A robot lifts its rear on two swinging legs. Each leg has an inner and an outer half; this part stiffens the outer half, against the inner face of a 3.04 mm leg plate.

Positions are (forward, up) from the leg's pivot, in mm:
- Pivot: a flanged bush, 20 mm outside, its 9 mm body pressed through leg plate and this part together.
- Two M4 bolts through the leg: (-45, -24.3) and (-255, -137.7).
- Cross bar that swings the leg, held by an M5 screw: (-86.1, -40.1).
- Floor roller, 32 mm across and 19 mm wide: (-300, -162). It fills the gap between the leg's halves and must turn freely.

The gap between the leg's two plates is 19.8 mm. Spacers and cross bar are cut to suit this part.

The drive can put 88 N m into a leg, half of it into this outer half. Indoor use. Four a year.

The bush sets the thickness. Its body is 9 mm long and the leg plate gives only 3.04 mm, so I add 6.35 mm plate: together 9.39 mm, which supports the whole body. The hole is 19.97 mm for a press fit.

The outline is a straight taper, 26 mm radius round the pivot and 15 mm round the far bolt. It stops there because the roller needs the full gap; 20 mm stays free between them.

Strength is not critical. At the cross bar the part is about 45 mm deep. If it took the outer half's 44 N m alone, stress would be 44,000 / 2,070 = 21 MPa, well within 6061-T6.

A flat profile with four round holes suits laser cutting, with the holes drilled in a jig so that they line up with the leg plate. A drill cuts too wide for the bush's 0.03 mm press, so that hole is drilled under size, then bored or reamed to 19.97 mm with the leg plate clamped to this part. Having no bends or handed features, one part fits both legs.

The part in FreeCAD (millimetres):

```python
"""Outer doubler."""

import FreeCAD as App
import Part
from FreeCAD import Vector
from math import asin, atan2, cos, hypot, pi, radians, sin

PLATE = 6.35
PRESS = 0.03
CLEAR = {3: 3.4, 4: 4.5, 5: 5.5, 6: 6.6, 8: 9.0}
LEG_PIVOT, FLOOR_SHAFT = (-65, 200), (-365, 38)
LEG_R = 26
TOE_R = 15
TOE = (FLOOR_SHAFT[0] - LEG_PIVOT[0], FLOOR_SHAFT[1] - LEG_PIVOT[1])
LEG_BOLTS = [(TOE[0] * part, TOE[1] * part) for part in (0.15, 0.85)]
BAR_R = 95
BAR_ANGLE = 25
BAR = (-BAR_R * cos(radians(BAR_ANGLE)), -BAR_R * sin(radians(BAR_ANGLE)))
BUSH_D = 20


def outline(*circles):
    """A face inside arcs (x, y, r) and their common tangents, anticlockwise; a negative r is a hollow, 0 a corner."""
    pairs = list(zip(circles, circles[1:] + circles[:1]))
    ways = [atan2(b[1] - a[1], b[0] - a[0]) + asin((a[2] - b[2]) / hypot(b[0] - a[0], b[1] - a[1])) for a, b in pairs]
    rim = lambda c, way: Vector(c[0] + c[2] * sin(way), c[1] - c[2] * cos(way), 0)
    edges = []
    for k, (a, b) in enumerate(pairs):
        if a[2]:
            turn = (ways[k] - ways[k - 1]) % (2 * pi) - (2 * pi if a[2] < 0 else 0)
            edges.append(Part.Arc(rim(a, ways[k - 1]), rim(a, ways[k - 1] + turn / 2), rim(a, ways[k])).toShape())
        edges.append(Part.LineSegment(rim(a, ways[k]), rim(b, ways[k])).toShape())
    return Part.Face(Part.Wire(edges))


def holes(diameter, spots):
    return [Part.makeCylinder(diameter / 2, PLATE + 2, Vector(x, y, -1)) for x, y in spots]


plate = outline((0, 0, LEG_R), (*LEG_BOLTS[1], TOE_R)).extrude(Vector(0, 0, PLATE))
plate = plate.cut(
    holes(BUSH_D - PRESS, [(0, 0)])
    + holes(CLEAR[4], LEG_BOLTS)
    + holes(CLEAR[5], [BAR])
)

result = plate
Part.show(result)
```
